- Holds 30 ml of water for a window robot's mist sprayer, in any position on upright glass. A 5 mm wick, 120 long, lies inside and feeds the atomiser.
- Datum: fan axis x = y = 0, glass z = 0, mm.
- Top: open at z = 44.3 for a welded lid, whose filler is at (-17.5, -55.3).
- Atomiser: disc 16 across, 0.7 thick, between rubber rings of 9 bore; a cup 19 across with a 16.4 pocket is welded over it. Centre x = 0, z = 37.8, y = -55.2, aimed toward -y and 10° down to the glass.
- Floor below: z = 18.2; screw seats at z = 19.5, (-18, -49) and (-45, -52), for 2.2 mm screws from below.
- Keep clear of: fan housing, R39 about the datum, and its lug at (-35.6, -23.1), R3.7; screw tower 10.5 across at (-66, -58.5); motor terminals from x = 15; gearbox, R31.8 about (-75, 0), and its lug at (-46.7, -22.5), R3.7; shell above, underside at z = 47.8; outer wall, y = -61.8 at x = 0 and -66.7 at x = -59.
- 30,000 a year.

The room is an odd corner, so the tank follows it: an irregular outline from x = -65 to 13, stepped round the screw tower. With 1.3 mm walls and 21.8 mm of height it takes about 30 ml with the wick in. ABS welds to a lid of the same material.

The wall behind the atomiser leans 10°, which aims the mist without a separate bracket. On it stands a round seat in two steps, 19 mm for the cup's weld and 16 mm to enter its pocket. A small spigot centres the first rubber ring. Water reaches the mesh through a 4.9 mm hole. A side slide forms this seat; the rest draws along z.

Four 2.4 mm pins keep the wick along the walls, where the water collects when the robot turns.

The screw holes in the two feet are blind, with 1.5 mm of plastic above them, so the screws open no leak. Two more pegs end 0.2 mm above the floor and steady the tank.

The part in CadQuery (millimetres):

```python
"""Tank."""

import math
import cadquery as cq

Z_BASE = 16
WALL = 2.2
DRAFT = 1
RIB_DRAFT = 0.6
FIT = 0.2
Z_FLOOR = Z_BASE + WALL
SMALL_BOSS_D = 4.8
SMALL_PILOT_D = 1.7
TANK_WALL, Z_TANK, Z_LID, TANK_FACE, TANK_BACK, TANK_STEP = 1.3, 22.5, 44.3, -53.6, -65, -59.5  # the back steps in round a screw tower
TANK_CORNERS = [(13, -40.5), (-11, -40.5), (-30, -28.5), (-54, -28.5), (TANK_BACK, -39.5), (TANK_BACK, -51), (TANK_STEP, -54), (TANK_STEP, -64), (-11, -60.8)]
TANK_FEET = [(-18, -49), (-45, -52)]
TANK_RESTS = [(-50, -38), (6, -45)]
Z_FOOT = 19.5
MIST_ANGLE = 10
Z_SEAT = 38.3
WICK_PINS = [(-31.5, -37.7), (-50.2, -37.8), (-50.2, -53.9), (-33, -53.6)]
ATOMISER_D = 16
SEAL_BORE = 9
SEAT_D, SEAT_RIM, SEAT_FLOOR, WATER_HOLE = 19, 1.1, 1.6, 4.9


def tan(degrees):
    return math.tan(math.radians(degrees))


SEAT = cq.Plane(
    origin=(0, TANK_FACE + (Z_LID - Z_SEAT) * tan(MIST_ANGLE), Z_SEAT),
    xDir=(1, 0, 0),
    normal=(0, -1, -tan(MIST_ANGLE)),
)


def seat_disc(offset, d, length):
    """A disc parallel to the seat, drawn out level along y."""
    outline = cq.Workplane(SEAT).workplane(offset=offset).circle(d / 2).val()
    return cq.Solid.extrudeLinear(cq.Face.makeFromWires(outline), cq.Vector(0, length, 0))


def pegs(spots, root, tip, d):
    """Round bosses or cored holes, d across at the tip and wider toward the root."""
    height = abs(tip - root)
    peg = cq.Solid.makeCone(
        d / 2 + height * tan(RIB_DRAFT),
        d / 2,
        height,
        cq.Vector(0, 0, root),
        cq.Vector(0, 0, 1 if tip > root else -1),
    )
    return cq.Workplane("XY").pushPoints(spots).eachpoint(lambda loc: peg.moved(loc))


def tank_plan(z, inset=0, face=TANK_FACE):
    corners = TANK_CORNERS + [(TANK_CORNERS[-1][0], face), (TANK_CORNERS[0][0], face)]
    plan = cq.Wire.makePolygon([cq.Vector(x, y, 0) for x, y in corners], close=True)
    plan = plan.fillet2D(2.2, plan.Vertices())
    if inset:
        plan = plan.offset2D(-inset, "arc")[0]
    return plan.moved(cq.Location(cq.Vector(0, 0, z)))


def tank_body(inset=0):
    """The outside, or inset by the wall the 30 ml of water; the face that carries the atomiser leans toward the glass."""
    depth = Z_LID - Z_TANK - inset
    floor = tank_plan(Z_LID - depth, inset + depth * tan(DRAFT), TANK_FACE + depth * (tan(MIST_ANGLE) - tan(DRAFT)))
    return cq.Solid.makeLoft([tank_plan(Z_LID, inset), floor], True)


water_hole = seat_disc(SEAT_FLOOR, WATER_HOLE, SEAT_FLOOR + TANK_WALL + 2).translate(cq.Vector(0, -1, 0))

result = (
    cq.Workplane(obj=tank_body())
    .cut(cq.Workplane(obj=tank_body(TANK_WALL)))
    # The atomiser's seat, with a step for the retainer and a spigot for the first seal
    .union(cq.Workplane(obj=seat_disc(SEAT_RIM, SEAT_D, SEAT_RIM + 0.08)))
    .union(cq.Workplane(obj=seat_disc(SEAT_FLOOR, ATOMISER_D, SEAT_FLOOR - SEAT_RIM + 0.1)))
    .union(cq.Workplane(obj=seat_disc(SEAT_FLOOR, SEAL_BORE - 2 * FIT, -0.4)))
    .cut(cq.Workplane(obj=water_hole))
    .union(pegs(TANK_FEET, Z_TANK, Z_FOOT, SMALL_BOSS_D))
    .union(pegs(TANK_FEET, Z_TANK + TANK_WALL, Z_FOOT + 7, SMALL_BOSS_D))
    .cut(pegs(TANK_FEET, Z_FOOT, Z_FOOT + 5.5, SMALL_PILOT_D - 0.1))
    .union(pegs(TANK_RESTS, Z_TANK, Z_FLOOR + FIT, 2.4))
    .union(pegs(WICK_PINS, Z_TANK + TANK_WALL, Z_LID - 1.5, 2.4))  # they keep the wick along the walls
)
```
